When a spring-driven coupling head comes free after jamming, its 1.3 kg shoot upward and arrive with 3.4 J; this part has to catch it quietly, and otherwise end every normal stroke under a steady 110 N. It works between a steel plate that rises with the head and the 35 mm flange of a plastic bush above, round a 25 mm post that stands on the plate. With the head down those faces are 31 mm apart, and the stroke is 25 mm. On one side a roller passes, up to 14.3 mm from the post's axis. Indoor use, 200 pieces a year.

The gap less the stroke leaves 6 mm, so this is a flat piece of 6 mm rubber sheet. Natural rubber at 70 Shore A returns well and is stiff enough to hold the end position. It is cut from sheet; a mould would gain nothing for a flat shape.

The outside is 35 mm, equal to the bush's flange, so all of it is backed. The bore is 26 mm, and its 0.5 mm of air keeps the rubber off the post under the steady load. A hard stop squeezes the rubber to about half its thickness, and then it does bulge against the post; the test of hard stops has to look for wear there too.

The roller would hit a full ring, so the ring is cut off flat 11 mm from the axis. That leaves a horseshoe and 3.3 mm of air. It is glued to the steel plate with the flat toward the roller; loose, it could turn round the post and into the roller's way. The open ends are rounded 1 mm against tearing.

About 327 mm² remain. The steady 110 N presses with 0.3 MPa. The hard stop puts 3.4 J into 2 cm³ of rubber, 1.7 J/cm³; how it lasts under repeated hard stops is to be tested.

The model, in CadQuery:

```python
"""Head buffer. The head's upper stop: a horseshoe of rubber sheet, 70 Shore A, round the post."""

import cadquery as cq

POST_D = 25
BUFFER_T, BUFFER_BORE, BUFFER_FLAT = 6, POST_D + 1, 11  # glued on the steel plate, open toward the roller, which passes on the -X side
POST_BUSH = (POST_D, 28, 16.5, 35, 1.5)

opening = (
    cq.Workplane("XY")
    .box(POST_BUSH[3], POST_BUSH[3], BUFFER_T, centered=(True, True, False))
    .translate((-BUFFER_FLAT - POST_BUSH[3] / 2, 0, 0))
)

buffer = (
    cq.Workplane("XY")
    .circle(POST_BUSH[3] / 2)
    .circle(BUFFER_BORE / 2)
    .extrude(BUFFER_T)
    .cut(opening)
    .edges("|Z")
    .edges("<X")
    .fillet(1)
)

result = buffer
```
